- Lies between a transformer's laminated yoke and the steel channel that clamps it. It passes the clamping force on and keeps the two apart electrically, since the core may be earthed at one point only.
- Datum: the middle of the yoke's outer flat face, which is 120 mm high and up to 1,240 mm long.
- The clamp's flat back is 254 mm high and lies 12 mm outside that face. Clamp rods pass 712 mm to either side of the datum.
- Three upright steel tie bars, 57.15 mm wide and 9.53 mm thick, lie against the clamp at 0 and ±560 mm. They too must not touch the yoke.
- Load besides the clamping: a 0.8 g sideways jolt on 2.8 t of core and windings, 22 kN, shared by two boards.
- Surroundings: mineral oil up to 85 °C.
- Need: 240 a year.

The board has to insulate both the clamp and the tie bars from the yoke within 12 mm. It is laminated pressboard, which takes pressure in hot oil and can be routed, so 240 a year need no tooling.

Three grooves, 9.53 mm deep, take the tie bars flush with the outer face, so the clamp lies flat on board and bars alike. Under each bar 12 − 9.53 = 2.47 mm of board remains as insulation. The grooves are 58.15 mm wide, 1 mm more than the bars, and run right across the board.

At 1,280 × 160 mm the board stands 20 mm past the yoke's flat face on every side, which keeps the steel edges apart, and it ends well short of the clamp rods.

In a jolt the ungrooved area alone sees 11,000/(120 × 1,066) = 0.09 MPa.

The part in FreeCAD (millimetres):

```python
"""Clamp board. Insulates a clamp from its yoke; the tie bars lie in the grooves."""

import FreeCAD as App
import Part
from FreeCAD import Vector

T10 = 9.53
LEG_PITCH = 560
LEG_XS = (-LEG_PITCH, 0, LEG_PITCH)
CLAMP_H = 254
CLAMP_BOARD_T = 12
CLAMP_BOARD_H = 160
TIE_W = 57.15

length = 2 * LEG_PITCH + 160
board = Part.makeBox(length, CLAMP_BOARD_H, CLAMP_BOARD_T,
                     Vector(-length / 2, -CLAMP_BOARD_H / 2, 0))

groove_w = TIE_W + 1
grooves = [
    Part.makeBox(groove_w, CLAMP_H, T10,
                 Vector(x - groove_w / 2, -CLAMP_H / 2, CLAMP_BOARD_T - T10))
    for x in LEG_XS
]

result = board.cut(grooves).removeSplitter()
Part.show(result)
```
